Two cams on one shaft open the inlet and exhaust valves of a small four-stroke engine through flat tappets, pushrods and equal-armed rockers. Design the cam; if one design can serve both places, so much the better.

- Shaft: 9.95 mm diameter, with one flat 4.0 mm from its axis along its whole length.
- Tappets: flat faces, 16.4 mm across, centred over each cam. The two stand 21 mm apart and approach the shaft from the same side.
- Valve lift: 3.5 to 4.5 mm.
- Each valve stays open for 250 to 290° of crankshaft turn; the shaft turns at half crank speed.
- The peaks of the two cams lie 105° apart on the shaft.
- Follower load: up to 120 N, sliding, in splashed oil.
- 100,000 cams a year.

One outline, 6 mm thick, with no change along its axis: that is a shape for pressing and sintering in steel. The nose is then induction-hardened, because its small radius gives the highest pressure under the sliding tappet.

The base circle has a radius of 8.5 mm, which leaves 3.5 mm round the shaft. Lift is 4 mm. Flanks of R30 and a nose of R4 join tangentially, so the tappet never meets a corner. Lift begins 67° before the peak, which makes 134° of cam or 269° of crank.

On a flat tappet the contact wanders sideways by up to 6.5 mm. With half the cam's width, its farthest corner is √(6.5² + 3²) = 7.2 mm from the tappet's centre, inside the 8.2 mm face.

The bore has a flat that carries the torque. It is 0.05 mm wider than the shaft, so a retaining compound good to 200 °C must hold the cam in its place along it. The peak stands 127.5° from the middle of that flat. Turned over, the same piece puts its peak 105° away, so one tool makes both cams.

The part in FreeCAD (millimetres):

```python
"""Cam lobe. Base circle, two flanks and a nose, all tangent."""

from math import acos, cos, degrees, radians, sin, sqrt
import FreeCAD as App
import Part
from FreeCAD import Vector

CAM_BASE = 8.5
CAM_NOSE = 4
CAM_FLANK = 30
LIFT = 4
LOBE_ANGLE = -37.5
LOBE_WIDTH = 6
CAMSHAFT = 10
CAM_FLAT = 4


def polar(r, angle):
    return Vector(r * cos(radians(angle)), r * sin(radians(angle)), 0)


def with_flat(d, y):
    """A circle cut off at y."""
    x = sqrt((d / 2) ** 2 - y**2)
    start, end = Vector(-x, y, 0), Vector(x, y, 0)
    arc = Part.Arc(start, Vector(0, -d / 2, 0), end).toShape()
    return Part.Face(Part.Wire([arc, Part.LineSegment(end, start).toShape()]))


reach = CAM_BASE + LIFT - CAM_NOSE
a, b = CAM_FLANK - CAM_BASE, CAM_FLANK - CAM_NOSE
turn = degrees(acos((b * b - a * a - reach * reach) / (2 * a * reach)))
centre = polar(-a, turn)
flank_start = polar(CAM_BASE, turn)
flank_end = centre + (Vector(reach, 0, 0) - centre) * (CAM_FLANK / b)
chord_middle = (flank_start + flank_end) * 0.5
flank_middle = centre + (chord_middle - centre).normalize() * CAM_FLANK


def mirrored(p):
    return Vector(p.x, -p.y, 0)


outline = Part.Wire(
    [
        Part.Arc(flank_start, Vector(-CAM_BASE, 0, 0), mirrored(flank_start)).toShape(),
        Part.Arc(mirrored(flank_start), mirrored(flank_middle), mirrored(flank_end)).toShape(),
        Part.Arc(mirrored(flank_end), Vector(CAM_BASE + LIFT, 0, 0), flank_end).toShape(),
        Part.Arc(flank_end, flank_middle, flank_start).toShape(),
    ]
)
lobe = Part.Face(outline).extrude(Vector(0, 0, LOBE_WIDTH))
lobe.Placement = App.Placement(
    Vector(0, 0, -LOBE_WIDTH / 2), App.Rotation(Vector(0, 0, 1), LOBE_ANGLE)
)

bore = with_flat(CAMSHAFT, CAM_FLAT + 0.03).extrude(Vector(0, 0, 10))
bore.translate(Vector(0, 0, -5))

result = lobe.cut(bore)
Part.show(result)
```
